- Closes the lower end of a servo motor, carries its lower bearing, and is the fixed face of its brake.
- Datum: the motor housing's end face, and the shaft's axis.
- Housing: 104 mm outside, 85.05 mm bore, four M4 threads on a 95 mm circle.
- Bearing 15 x 32 x 9, from 3 mm inside the datum to 6 mm outside it. Under it a wave washer needs 1 mm.
- Air gap between rotor and stator: 0.6 mm.
- Brake: its lined disc, 62 mm across, rubs in a plane 9 mm outside the datum. Three M4 screws on a 72 mm circle hold it. Torque 4 N m.
- The brake body is 87 mm across.
- 120 a year.

The brake lining rubs directly on this piece, which rules out bare aluminium. I turn it from C45, which saves a separate friction plate.

With an air gap of 0.6 mm the bearing must sit true to the housing. A 2 mm spigot of 85 mm centres the shield in the housing's bore, and spigot and bearing seat are turned in one chucking.

The flange is 9 mm thick, from the housing's face to the braking plane. With the spigot that makes 11 mm, of which the bearing's seat takes 9. The remaining 2 mm lip, bored to 26 mm, carries the wave washer and lets the shaft through. The bearing stands 1 mm proud of the spigot, and that is the washer's room. The washer works only if the bearing's outer ring slides in its seat. A bare 32 mm, the ring's own size, would leave it no play, so I bore the seat to H7, 32.000 to 32.025 mm; the program draws it at 32.02 mm.

Four 4.5 mm holes take the housing screws, whose heads clear the brake body. The brake's three M4 threads are cut through all 11 mm; 4 N m puts only 37 N on each screw.

The part in build123d (millimetres):

```python
"""Motor shield. Steel, since the brake's disc rubs on its underside, z = 0. The housing's end face, the brief's datum, is at z = 9, with the motor above it."""

import math
from build123d import *

CLEAR = {3: 3.4, 4: 4.5, 5: 5.5, 6: 6.6, 8: 9}
LEAD_IN = 0.5
BEARING_D, BEARING_W, BEARING_CLEAR = 32, 9, 26  # 6002
BEARING_SEAT = BEARING_D + 0.02  # H7: the outer ring slides under the wave washer's push
MOTOR_D = 104
STATOR_D = 85
SHIELD_T, SHIELD_SPIGOT, SHIELD_PCD = 9, 2, 95
BRAKE_PCD = 72


def polar(r, angle, w=0):
    """The point r out along a direction and w to its left."""
    c, s = math.cos(math.radians(angle)), math.sin(math.radians(angle))
    return r * c - w * s, r * s + w * c


SHIELD_SCREWS = [polar(SHIELD_PCD / 2, 45 + 90 * k) for k in range(4)]
BRAKE_SCREWS = [polar(BRAKE_PCD / 2, 120 * k) for k in range(3)]
DOWN = (0, 0, -1)
HANGING = (Align.CENTER, Align.CENTER, Align.MAX)


def facing(way, *points):
    """Places on a face that looks along way."""
    return Locations(*[Plane(origin=p, z_dir=way).location for p in points])


def below(points, z):
    return facing(DOWN, *[(x, y, z) for x, y in points])


def hole(d, depth):
    Cylinder(d / 2, depth, align=HANGING, mode=Mode.SUBTRACT)


def outline(points, plane=Plane.XY, cut=fillet):
    """A polygon; a corner given as (x, y, size) is rounded, or chamfered."""
    flat = [p[:2] for p in points]
    clockwise = sum((b[0] - a[0]) * (b[1] + a[1]) for a, b in zip(flat, flat[1:] + flat[:1])) > 0
    with BuildSketch(plane) as sketch:
        Polygon(*(flat[::-1] if clockwise else flat), align=None)
        for x, y, size in (p for p in points if len(p) > 2):
            cut(sketch.vertices().sort_by_distance((x, y, 0))[0], size)
    return sketch.sketch


def section(*points):
    """Half the section of a turned piece, as (diameter, z) or (diameter, z, chamfer)."""
    return outline([(d / 2, *rest) for d, *rest in points], Plane.XZ, chamfer)


top = SHIELD_T + SHIELD_SPIGOT
with BuildPart() as shield:
    revolve(section((BEARING_CLEAR, 0), (MOTOR_D, 0, LEAD_IN), (MOTOR_D, SHIELD_T), (STATOR_D, SHIELD_T), (STATOR_D, top, LEAD_IN), (BEARING_SEAT, top, LEAD_IN),
                    (BEARING_SEAT, top - BEARING_W), (BEARING_CLEAR, top - BEARING_W)), Axis.Z)
    with below(SHIELD_SCREWS, 0):
        hole(CLEAR[4], top)
    with below(BRAKE_SCREWS, 0):
        hole(4, top)

result = shield.part
```
